This is one half of a dry electronics barrel for 300 m depth, 3.0 MPa outside. Each half is 420 mm long, since our lathe cannot take the whole barrel.

Datum is the capped end. The cap's spigot is 250 mm across and 30 mm long, with two O-rings. Its six screws are M6 on a 265 mm circle. The frame's clamps grip the outside at 280 mm.

At the far end the other half begins. It is 6061 with a 244 mm bore, which opens to 252 mm for a depth of 12.5 mm, and its outer edge has a 12 mm weld bevel. The joint must line up both bores and leave nothing inside: a round plate 240 mm across has to pass. Four a year.

Pressure is modest for this diameter. At the thinnest wall, 15 mm behind the O-rings, the hoop stress is 3.0 × 140 / 15 = 28 MPa. The weld is 14 mm deep; softened to 115 MPa, it yields only at 115 × 14 / 140 = 11.5 MPa of pressure. So a 6061-T6 tube, turned at both ends, is enough.

The capped end is bored to 250 mm for 34 mm, with a 2 mm chamfer that leads the O-rings in. Six M6 threads, 18 mm deep, sit in the middle of the 15 mm wall.

The other end has a lip 12 mm long and just under 4 mm thick, with 0.05 mm of play a side in the other half's recess. It lines up the bores and backs the weld, so the root stays out of the inside. Above it a 12 mm bevel leaves a 2 mm land. The weld lies more than 370 mm from the sealing bore, which keeps its heat away from that fit.

CAD program (FreeCAD, mm):

```python
"""Spigot half."""

import FreeCAD as App
import Part
from FreeCAD import Vector

Z = Vector(0, 0, 1)
PITCH = {3: 0.5, 4: 0.7, 5: 0.8, 6: 1, 8: 1.25, 10: 1.5, 12: 1.75, 16: 2, 20: 2.5}
POINT = 0.3  # length of a drill's point, in diameters


def tapped(at, tap, tap_depth):
    """A thread that reaches to tap_depth, in a hole that goes three pitches further."""
    pitch = PITCH[tap]
    d = round(tap - pitch, 1)
    depth = tap_depth + 3 * pitch
    profile = [(0, 0), (tap / 2, 0), (tap / 2, tap_depth), (d / 2, tap_depth), (d / 2, depth), (0, depth + POINT * d)]
    return section(profile).revolve(Vector(), Z, 360).translated(at)


def ring(r, count, z=0, start=0):
    return [App.Rotation(Z, start + k * 360 / count).multVec(Vector(r, 0, z)) for k in range(count)]


def section(profile):
    """The face in XZ through points (u, v) or (u, v, c): c chamfers that corner."""
    corners = [Vector(p[0], 0, p[1]) for p in profile]
    points = []
    for i, p in enumerate(profile):
        corner = corners[i]
        if len(p) > 2:
            for neighbour in (corners[i - 1], corners[(i + 1) % len(corners)]):
                points.append(corner + (neighbour - corner).normalize() * p[2])
        else:
            points.append(corner)
    return Part.Face(Part.makePolygon(points + points[:1]))


HOUSING_D = 280
HOUSING_R = HOUSING_D / 2
HOUSING_BORE_R = 125
HOUSING_WALL = 18
HALF_L = 420
HOUSING_SCREW_R = 132.5
LIP_T = 4
LIP_L = 12
RAW_BORE_R, WELD_BEVEL = HOUSING_R - HOUSING_WALL, HOUSING_WALL - LIP_T - 2
HALF_BARREL = [
    (RAW_BORE_R, 34),
    (HOUSING_BORE_R, 34),
    (HOUSING_BORE_R, 0, 2),
    (HOUSING_R, 0, 1),
    (HOUSING_R, HALF_L, WELD_BEVEL),
]
SPIGOT_HALF = [
    *HALF_BARREL,
    (RAW_BORE_R + LIP_T - 0.05, HALF_L),
    (RAW_BORE_R + LIP_T - 0.05, HALF_L + LIP_L, 1),
    (RAW_BORE_R, HALF_L + LIP_L, 1.5),
]
HOUSING_HALF_HOLES = [tapped(p, 6, 18) for p in ring(HOUSING_SCREW_R, 6, 0, 30)]

piece = section(SPIGOT_HALF).revolve(Vector(), Z, 360)
result = piece.cut(HOUSING_HALF_HOLES)
Part.show(result)
```
